Flat heater strips warm an ultrasonic bath from below. Each needs a clamp that presses it to the tank floor through a foam cushion. Datum: the strip's middle, on the floor's underside.

- The strip is 220 x 25 x 0.8 mm. The cushion on it is 220 x 25 mm and 10 mm thick when free. Squeeze it to 7.2 mm, where it pushes back with about 10 kPa, and keep it from creeping sideways.
- Two standoffs, 8 mm high and tapped M3, stand on the strip's centre line 117 mm either side of the middle. Their welded positions scatter slightly.
- Leads come out at one end, 8 mm either side of the centre line.
- Transducers begin 17 mm to one side of the centre line.
- The floor vibrates at about 40 kHz: touch it only through the standoffs and cushion.
- The strip runs at 135 °C, and at up to 192 °C in a fault.
- Two per machine, 6,000 a year.

The cushion pushes with 0.01 MPa x 220 x 25 mm = 55 N, between screws 234 mm apart. A flat 1 mm strip would bow far enough to let go of the heater's middle. Folded to a channel 7 mm high, the same sheet has a second moment of about 140 mm⁴ instead of 2.4, and bows by only about 0.4 mm.

I use 304 because it keeps its stiffness at 192 °C, where most plastics would creep. It is pierced and blanked in one die, folded on a brake and passivated.

- The web lies on the standoffs, so their height sets the squeeze, whatever the screw torque.
- The sides stand 27 mm apart inside, 1 mm clear of the cushion on each side, and end 2 mm short of the floor.
- At 29 mm outside, the channel clears the transducers by 2.5 mm.
- Slots of 5 x 3.5 mm let the screws shift 1 mm either way lengthwise.
- The open ends let the leads out.

CAD program (build123d, mm):

```python
"""Heater clamp. A channel round the cushion; z = 0 lies on the standoffs, 8 mm below the floor, and z points down, away from the floor."""

from build123d import *

BEND_R = 1
CLAMP_L, CLAMP_W, CLAMP_H, CLAMP_T, CLAMP_SLOT = 248, 29, 7, 1, (5, 3.5)
CLAMP_SCREWS = [(-117, 0), (117, 0)]

with BuildPart() as p:
    with BuildSketch(Plane.YZ):
        for t, mode in ((CLAMP_T, Mode.ADD), (0, Mode.SUBTRACT)):
            with Locations((0, t)):
                RectangleRounded(CLAMP_W - 2 * (CLAMP_T - t), 2 * CLAMP_H, BEND_R + t, align=(Align.CENTER, Align.MAX), mode=mode)
        Rectangle(CLAMP_W, 2 * (CLAMP_H - CLAMP_T), mode=Mode.INTERSECT)
    extrude(amount=CLAMP_L / 2, both=True)
    with BuildSketch(), Locations(CLAMP_SCREWS):
        SlotOverall(*CLAMP_SLOT)
    extrude(amount=CLAMP_T, mode=Mode.SUBTRACT)

result = p.part
```
